- Frame of a fly reel: carries both side plates, the spool between them and the foot above. Datum: spool axis and mid-width.
- Side plates: 72.25 mm diameter (h8), 2 mm thick, inner faces 28 mm apart, coaxial. Four M2 screws each, on a 67 mm circle at 0, 90, 180 and 270°, reach 3.15 mm past the seat.
- The rear plate has a 62.6 mm ring reaching 2 mm inwards.
- Spool: 62.8 mm diameter, 23 mm wide. Backing of 0.5 mm must not slip past its rims; line must reach it from above, below and both sides.
- Foot: 13 mm wide, 18 mm long, seated 34.5 mm above the axis; two M2.5 screws, 11 mm apart along the rod, enter 2.8 mm.
- Rubber pads, 8 × 3.5 mm, bonded 37.3 mm below the axis, 14.3 mm either side of the middle.
- Worst load: 3.2 N·m tipping about the rod's direction at the foot.
- Under 85 mm across; wet use; bright metal; 1,500 a year.

Both plate seats must share one axis, so the cage is one piece of 6061-T6, turned from thick tube, then milled, tumbled and clear anodised.

The 63.4 mm bore leaves 0.3 mm round the spool. Recesses of 72.4 mm (H8) let a plate float 0.12 mm at most, so the gap stays under the backing's 0.5 mm. They are 2.5 mm deep, which sinks the plates 0.5 mm below the rim.

Crossbars stand at the four screw angles, since the M2 threads need their depth. They are 3.9 mm thick; three are 6 mm wide and the top one 21.4 mm, for the foot. The windows are 22 mm wide against the spool's 23 mm, so the outer edges of its rims stay covered, and their corners are round for the cutter.

The foot sits in a 13.1 mm slot that keeps it square. Under it 2.8 mm of metal remains: less the screw holes, 3,210 / (16.4 × 2.8²/6) = 150 MPa, below the alloy's yield. Beaded rims bring the diameter to 76.2 mm, with a flat for each pad.

The model, in CadQuery:

```python
"""Cage."""

import math

import cadquery as cq

SLIP = 0.1
CAGE_D, CAGE_W, BORE_D, BAR_D = 76.2, 33, 63.4, 71.2
BEAD_R, BEAD_Z, BEAD_BLEND, LIP_R = 3.1, 14.3, 2.5, 0.8
RECESS_D, SEAT_Z = 72.4, 14
WINDOW_W, SIDE_BAR_W, TOP_BAR_W = 22, 6, 21.4
BOTTOM_BAR_W = 6
SIDE_CORNER_R, TOP_CORNER_R = 2.3, 2.5
FOOT_SEAT = 34.5
PAD_L = 8
PAD_W = 3.5
PAD_T = 1.5
PAD_SEAT, PAD_SEAT_W = 37.3, 4.763  # a flat on each bead's crest carries the whole pad
SCREW_D = 2
SCREW_CIRCLE = 67
CAGE_THREAD_L = 5.2
FOOT_W = 13
FOOT_H = 9.9
FOOT_SCREW_D = 2.5
FOOT_SCREW_L = 6
FOOT_SCREW_PITCH = 11


def cage_blank():
    bead_x = CAGE_D / 2 - BEAD_R

    # centre of the lip's round, from the bead's centre
    lip_z = CAGE_W / 2 - LIP_R - BEAD_Z
    lip_x = math.sqrt((BEAD_R - LIP_R) ** 2 - lip_z**2)
    lip_k = BEAD_R / (BEAD_R - LIP_R)

    # centre of the blend between bead and bar, from the bead's centre
    blend_x = BAR_D / 2 + BEAD_BLEND - bead_x
    blend_z = -math.sqrt((BEAD_R + BEAD_BLEND) ** 2 - blend_x**2)
    blend_k = BEAD_R / (BEAD_R + BEAD_BLEND)

    half = (
        cq.Workplane("XZ")
        .moveTo(BORE_D / 2, 0)
        .lineTo(BORE_D / 2, SEAT_Z)
        .lineTo(RECESS_D / 2, SEAT_Z)
        .lineTo(RECESS_D / 2, CAGE_W / 2)
        .lineTo(bead_x + lip_x, CAGE_W / 2)
        .tangentArcPoint((bead_x + lip_k * lip_x, BEAD_Z + lip_k * lip_z), relative=False)
        .tangentArcPoint((bead_x + blend_k * blend_x, BEAD_Z + blend_k * blend_z), relative=False)
        .tangentArcPoint((BAR_D / 2, BEAD_Z + blend_z), relative=False)
        .lineTo(BAR_D / 2, 0)
        .close()
        .revolve(360, (0, 0), (0, 1))
    )
    return half.union(half.mirror("XY"))


def windows(bar_w, way):
    """The two windows beside the top (way 1) or bottom (way -1) bar."""
    side = (
        cq.Workplane("YZ")
        .center(way * (SIDE_BAR_W + BORE_D) / 2, 0)
        .rect(BORE_D, WINDOW_W)
        .extrude(CAGE_D, both=True)
        .edges("|X")
        .fillet(SIDE_CORNER_R)
    )
    return (
        cq.Workplane("XZ")
        .rarray(bar_w + BORE_D, 1, 2, 1)
        .rect(BORE_D, WINDOW_W)
        .extrude(CAGE_D, both=True)
        .edges("|Y")
        .fillet(TOP_CORNER_R)
        .intersect(side)
    )


cage = cage_blank().cut(windows(TOP_BAR_W, 1)).cut(windows(BOTTOM_BAR_W, -1))

foot_plane = cq.Workplane("XZ", origin=(0, FOOT_SEAT, 0))
foot = foot_plane.rect(TOP_BAR_W, FOOT_W + SLIP).extrude(-FOOT_H)
foot_screws = (
    foot_plane.rarray(FOOT_SCREW_PITCH, 1, 2, 1)
    .circle(FOOT_SCREW_D / 2)
    .extrude(FOOT_SCREW_L)
)
cage = cage.cut(foot).cut(foot_screws)

pads = (
    cq.Workplane("XZ", origin=(0, -PAD_SEAT, 0))
    .rarray(1, 2 * BEAD_Z, 1, 2)
    .slot2D(PAD_L - PAD_W + PAD_SEAT_W, PAD_SEAT_W)
    .extrude(PAD_T)
)
cage = cage.cut(pads)

screws = (
    cq.Workplane("XY", origin=(0, 0, SEAT_Z))
    .polarArray(SCREW_CIRCLE / 2, 0, 360, 4)
    .circle(SCREW_D / 2)
    .extrude(-CAGE_THREAD_L)
)
cage = cage.cut(screws).cut(screws.mirror("XY"))

result = cage
```
